- Couples a wheel axle of a pipe crawler to a row of equal gears along the chassis. 1,200 a year.
- Worst torque 6.3 N m, in both directions, at 53 rpm; greased, in dry gas.
- Meshes at 37.5 mm centres with gears of module 1.5, 25 teeth and 20°.
- Datum: axle centre, and the chassis wall's face, from which the axle runs outward.
- A 6801 bearing ends flush with that wall. Its inner ring is 14.9 mm outside; its outer ring stands still.
- The mating teeth lie from 0.5 to 9 mm.
- The axle is 12 mm, with a 4 × 4 × 8 key standing up to 7.5 mm from the centre. A 16 mm collar starts at 9 mm, and the gear is held between collar and bearing ring.
- The case has a radius of 21.5 mm and ends at 9.5 mm.

A 1:1 mesh at 37.5 mm centres gives 25 teeth of module 1.5, 40.5 mm over the tips, which clears the case by 1.25 mm. At 6.3 N m the tooth force is 6.3/0.01875 = 336 N. On an 8.5 mm face that is about 78 MPa at the root. Strength is easy, so the steel is chosen for wear: 16MnCr5, turned, hobbed and case-hardened, with the bore ground afterwards.

The teeth must not rub on the wall or on the bearing's fixed ring. A shoulder 14.8 mm across and 0.5 mm high touches only the inner ring and holds the gear off.

The keyway reaches 7.8 mm from the centre, 0.3 mm above the key, and its corners are rounded to 0.6 mm so that they do not crack in the quench. Teeth are thinned by 0.12 mm for backlash.

The model, in FreeCAD:

```python
"""Axle gear. Origin on the inner face of the teeth."""

import math
import FreeCAD as App
import Part
from FreeCAD import Vector

KEY = 4
KEY_TOP = 7.8
MODULE, TEETH, GEAR_FACE = 1.5, 25, (50, 58.5)  # spur train
GEAR_WALL = 49.5
AXLE_D = 12
RING_SHOULDER = 14.8


def flank(module, teeth, radius, backlash):
    """Half the angle of an involute tooth of 20 degrees at that radius."""
    pitch, angle = module * teeth / 2, math.radians(20)
    roll = math.acos(min(1, pitch * math.cos(angle) / radius))
    return (math.pi * module / 2 - backlash) / (2 * pitch) + math.tan(angle) - angle - math.tan(roll) + roll


def backlash(module):
    return 0.08 * module


def toothed(module, teeth):
    """The outline of a spur gear with a tooth on +x."""
    pitch = module * teeth / 2
    root, tip = pitch - 1.25 * module, pitch + module
    start = max(root, pitch * math.cos(math.radians(20)))
    middle = (start + tip) / 2

    def spot(r, s, n):
        angle = n * math.tau / teeth + s * flank(module, teeth, r, backlash(module))
        return Vector(r * math.cos(angle), r * math.sin(angle), 0)

    edges = []
    for k in range(teeth):
        if start > root:
            edges.append(Part.makeLine(spot(root, -1, k), spot(start, -1, k)))
        edges.append(Part.Arc(spot(start, -1, k), spot(middle, -1, k), spot(tip, -1, k)).toShape())
        edges.append(Part.makeLine(spot(tip, -1, k), spot(tip, 1, k)))
        edges.append(Part.Arc(spot(tip, 1, k), spot(middle, 1, k), spot(start, 1, k)).toShape())
        if start > root:
            edges.append(Part.makeLine(spot(start, 1, k), spot(root, 1, k)))
        edges.append(Part.makeLine(spot(root, 1, k), spot(root, -1, (k + 1) % teeth)))
    return Part.Face(Part.Wire(edges))


GEAR_W = GEAR_FACE[1] - GEAR_FACE[0]


def hub_keyway(z, height):
    """With round corners for the quench."""
    key = Part.makeBox(KEY_TOP, KEY, height, Vector(0, -KEY / 2, z))
    corners = [e for e in key.Edges
               if e.CenterOfMass.x > KEY_TOP - 0.01 and abs(e.CenterOfMass.y) > KEY / 2 - 0.01]
    return key.makeFillet(0.6, corners)


hub = GEAR_WALL - GEAR_FACE[0]
gear = toothed(MODULE, TEETH).extrude(Vector(0, 0, GEAR_W))
gear = gear.fuse(Part.makeCylinder(RING_SHOULDER / 2, -hub, Vector(0, 0, hub))).removeSplitter()

# Bore, chamfered at both ends
gear = gear.cut(Part.makeCylinder(AXLE_D / 2, GEAR_W - hub, Vector(0, 0, hub)))
gear = gear.cut(Part.makeCone(AXLE_D / 2 + 0.3, AXLE_D / 2, 0.3, Vector(0, 0, hub)))
gear = gear.cut(Part.makeCone(AXLE_D / 2, AXLE_D / 2 + 0.3, 0.3, Vector(0, 0, GEAR_W - 0.3)))

gear = gear.cut(hub_keyway(hub, GEAR_W - hub))

result = gear.removeSplitter()
Part.show(result)
```
